A servo's output shaft must turn a small potentiometer, and any play between them makes the horn hunt. Design the link. Put z = 0 at the end of the potentiometer's shaft, which points up. That shaft is 1.5 mm across, with two flats 1.0 mm apart over its last 1.3 mm. The output shaft comes from above with a tongue 1.0 mm thick and 2.37 mm wide, from z 1.1 to a shoulder at z 2.5. At neutral, tongue and flats lie at right angles. The two axes may be a tenth of a millimetre apart, and the output can sink by 0.1 mm. Everything sits in a round hole at least 3.1 mm wide. It swings 90° each way at most, against very little torque. The potentiometer must not be loaded sideways. Quantity: 200,000 a year.

Crossed slots suit this: each slides along its own blade, and between them they absorb an offset in any direction. The link is a stub 2.7 mm across and 3.4 mm tall, which leaves 0.2 mm all round in the hole.

To remove play, both slots are 0.94 mm wide for blades of 1.0 mm. Each jaw bends out by 0.03 mm, a strain of about 2%. Acetal springs back from that, and it slides well on metal, so I injection mould it, with each half of the mould forming one slot.

The lower slot is 1.2 mm deep and its 0.8 mm web rests on the potentiometer's shaft. The upper one is 1.4 mm deep and ends 0.3 mm below the tongue, so a sinking output does not strike the web. The grip has a price, though: each jaw presses on its blade with roughly 5 N, so at a friction of 0.2 on two faces a slot slides only at about 2 N. An offset can load the sensor sideways by that much, where the brief wants nothing, and a sinking output can press on it as hard. Slots at the narrow end of their tolerance, 0.90 mm, bend each jaw by 0.05 mm and slide only at about 3.3 N, so the potentiometer bought must allow that on its shaft, both sideways and endways. Small bevels at the mouths help the blades in.

Two flats, 2.2 mm apart, give the mould's gate a place where its stub cannot rub in the hole.

CAD program (build123d, mm):

```python
"""Coupler. A stubby cylinder with a slot in each end, at right angles.

Here z = 0 is its lower end, 1.2 below the end of the potentiometer's shaft, where the brief has z = 0.
"""

from build123d import *

EDGE = 0.1  # small chamfers and margins
TONGUE_T, TONGUE_H = 1, 1.4
POT_FLATS = 1
COUPLER_D = 2.7
COUPLER_WEB = 0.8
COUPLER_SLOT = 1.2
COUPLER_GRIP = 0.06  # the slots are held within 0.04 each way, so that the jaws always grip and leave the feedback no play
COUPLER_FLATS = 2.2  # they keep the gate's vestige off the bore

height = COUPLER_SLOT + COUPLER_WEB + TONGUE_H
with BuildPart() as coupler:
    Cylinder(COUPLER_D / 2, height, align=(Align.CENTER, Align.CENTER, Align.MIN))
    chamfer(coupler.edges().filter_by(GeomType.CIRCLE), EDGE)
    Box(2 * COUPLER_D, COUPLER_FLATS, 2 * height, mode=Mode.INTERSECT)
    for plane, width, mouth, floor in ((Plane.YZ, POT_FLATS, 0, COUPLER_SLOT), (Plane.XZ, TONGUE_T, height, height - TONGUE_H)):
        half, throat = (width - COUPLER_GRIP) / 2, mouth + (EDGE if floor > mouth else -EDGE)
        with BuildSketch(plane):
            Polygon((0, mouth), (half + EDGE, mouth), (half, throat), (half, floor), (0, floor), align=None)
            mirror(about=Plane.YZ)
        extrude(amount=COUPLER_D, both=True, mode=Mode.SUBTRACT)

result = coupler.part
```
